A 12 kg battery drops into a drone between two frame tubes, and this part guides and carries one end of it. Heights are from the tube's mid-height. The tube's flat face is 62 mm high, and only along two lines, 27 mm up and 27 mm down, is its metal deep enough for a thread. The battery's end stands 15 mm from that face and has a vertical rail 39.2 mm wide, which comes to 3.3 mm from the face. The battery's lid has to rest 45 mm up. On one side a sprung latch, 22 mm wide, runs down through a 22.4 mm gap in the lid's edge and hooks 2.8 mm under the part's lower edge, 31 mm down. Allow 180 N down on each part in a hard landing, and 235 N up at the latch. It gets wet and dusty, and the battery is changed every few minutes. We need 60,000 a year.

The rail leaves 3.3 mm to the tube, so the part is a 3 mm plate with 0.3 mm to spare. It reaches from 31 mm below the middle to 45 mm above. Its top edge carries the lid: 180 N on about 72 x 3 mm is 0.8 MPa. On the latch's side the gap in the lid leaves about 50 x 3 mm, which makes 1.2 MPa. Its lower edge is the latch's catch, at 235 / (22 x 2.8) = 3.8 MPa.

Two ribs stand 40 mm apart and leave 0.4 mm on each side of the rail. Near the top they flare to 46 mm, so that the battery finds its way in without aiming. They end 13 mm from the tube, 2 mm short of the battery's end. Two 4.5 mm holes lie 27 mm up, outside the ribs, where the tube can be tapped and the screw heads clear the rail.

PA6-GF30 is stiff enough at 3 mm. Everything draws one way, so a plain two-plate mould makes it, and the same part serves both sides.

The part in build123d (millimetres):

```python
"""Battery guide."""

from build123d import *

DRAFT = 1.0
CLEAR = {2: 2.4, 2.5: 2.9, 3: 3.4, 4: 4.5, 5: 5.5, 6: 6.6}  # ISO 273 medium
BOTH = (1, -1)
Z = Vector(0, 0, 1)
TUBE_H = 62
SIDE_SCREW_Z = 27  # the height at which the tube can be tapped
GUIDE_HALF = 40
GUIDE_TOP = 45
GUIDE_SCREW = 29


def outline(corners, radius=0):
    """A flat face through corners (u, v), or (u, v, radius) where one has a radius of its own."""
    face = Face(Wire.make_polygon([c[:2] for c in corners]))
    for corner in corners:
        if r := (corner[2] if len(corner) > 2 else radius):
            face = face.fillet_2d(r, [min(face.vertices(), key=lambda v: (Vector(v) - Vector(corner[:2])).length)])
    return face if face.normal_at().Z > 0 else outline(corners[::-1], radius)


def rect(u0, u1, v0, v1, radius=0):
    return outline([(u0, v0), (u1, v0), (u1, v1), (u0, v1)], radius)


def rise(face, start, end, draft=0, on=Plane.XY):
    """The face extruded from start to end along the plane's normal, narrowing by the draft."""
    way = Z if end > start else -Z
    solid = Solid.extrude(face, Z * (end - start))
    if draft:
        solid = solid.draft(solid.faces().sort_by(Axis.Z)[1:-1], Plane((0, 0, 0), z_dir=way), draft)
    return on.location * Pos(0, 0, start) * solid


with BuildPart() as guide:
    add(rise(rect(-GUIDE_HALF, GUIDE_HALF, -TUBE_H / 2, GUIDE_TOP, 4), 0, 3, DRAFT))
    add([rise(outline([(side * 20, -TUBE_H / 2 + 1), (side * 22.6, -TUBE_H / 2 + 1), (side * 22.6, GUIDE_TOP - 12), (side * 25.6, GUIDE_TOP - 1), (side * 23, GUIDE_TOP - 1), (side * 20, GUIDE_TOP - 12)]), 2, 13, DRAFT) for side in BOTH])
    with Locations(*[(side * GUIDE_SCREW, SIDE_SCREW_Z, 3) for side in BOTH]):
        Hole(CLEAR[4] / 2)

result = guide.part
```
